A robotic finger grips with the inner face of its first segment, which is an open metal channel and needs a soft cover that also closes it. From the knuckle axis as datum, z along the finger and x toward the grip, the metal core is 12.8 mm wide with its front at x 6.8, where the channel is open over a width of up to 9 mm, and from z 12 upward a step on either side, 1.4 mm wide and narrowing to 1.3 mm, reaches back to x 3; the next joint's axis lies at z 32, x 0, and folds by 90°, so the cover must stay behind a 45° plane through that axis. The finger can press with up to 160 N here, greased hinges are close by, and 1,600 covers are needed a year.

Grease from the hinges will reach the cover, which points to nitrile rubber. It is pressed in a mould with a core between its two skirts.

The pad is a shallow U. Its front lies at x 9, which leaves about 2.1 mm of rubber over the core, and two skirts 1.55 mm thick fill the side steps and stand 0.2 to 0.3 mm proud of the metal. When an object drags across the finger, one skirt is pressed against the side of the core and holds the pad, where a flat patch would peel from its edge. Seats and skirts leave 0.05 mm for the glue.

The far end is cut at 45° and stays 0.3 mm back, so pad and next segment close without pinching. The near end is rounded by 2 mm.

Cross ribs 0.3 mm deep at a pitch of 1.2 mm give grip. Behind the front, which is 10.7 mm long, metal backs the rubber only beside the channel, on about 48 mm². There 160 N makes 3.3 MPa, which the rubber stands: nitrile rubber tears at 10 MPa or more.

The model, in CadQuery:

```python
"""Finger first pad."""

from math import radians, tan
import cadquery as cq

FIRST_L = 32
MIDDLE_HINGE_ANGLE = 45
FIRST_HALF = 8
BACK_R = 4
SEAM = 0.3
CORE_X = 6.8
PAD_X = 9
SKIRT_X = 3
SKIRT = 1.6
FIRST_PAD_Z = 12
RIB_PITCH, RIB = 1.2, 0.3


def steps(a, b, pitch):
    count = round((b - a) / pitch)
    return [a + (b - a) * k / count for k in range(count + 1)]


FAR = 60  # well outside a piece


def section(z, inset):
    """The pad's outline at height z, with its two outer corners rounded."""
    x, y = PAD_X - inset, FIRST_HALF - inset / 2
    return (
        cq.Workplane("XY", origin=(0, 0, z))
        .moveTo(0, -y)
        .lineTo(x - BACK_R, -y)
        .tangentArcPoint((x, BACK_R - y), relative=False)
        .lineTo(x, y - BACK_R)
        .tangentArcPoint((x - BACK_R, y), relative=False)
        .lineTo(0, y)
        .close()
        .val()
    )


def ribbed(z0, z1, pitch=RIB_PITCH):
    """Lofts section(z, inset) with a rib at each pitch."""
    wires = [section(z, RIB * (k % 2)) for k, z in enumerate(steps(z0, z1, pitch / 2))]
    return cq.Workplane(obj=cq.Solid.makeLoft(wires, True))


def mitre(angle, x):
    """How far from a hinge both segments stop short, at x toward the pads, so that it can close."""
    return x / tan(radians(angle)) + SEAM


z0 = FIRST_PAD_Z
length = FIRST_L
half = FIRST_HALF

tip_x, glue = PAD_X + 0.5, 0.05
end = length - mitre(MIDDLE_HINGE_ANGLE, CORE_X)

profile = (
    cq.Workplane("XZ")
    .polyline(
        [
            (SKIRT_X + glue, z0 + glue),
            (tip_x, z0 + glue),
            (tip_x, length - mitre(MIDDLE_HINGE_ANGLE, tip_x)),
            (CORE_X, end),
            (SKIRT_X + glue, min(end, length - 5)),
        ]
    )
    .close()
    .extrude(FAR, both=True)
    .edges("|Y and <X and <Z")
    .fillet(1.6)
    .edges("|Y and >X and <Z")
    .fillet(2)
    .edges("|Y and <X and >Z")
    .fillet(1)
)

core = cq.Workplane("XY").box(
    CORE_X + glue, 2 * (half + glue - SKIRT), 2 * FAR, centered=(False, True, True)
)

result = ribbed(z0 - 0.2, length).intersect(profile).cut(core)
```
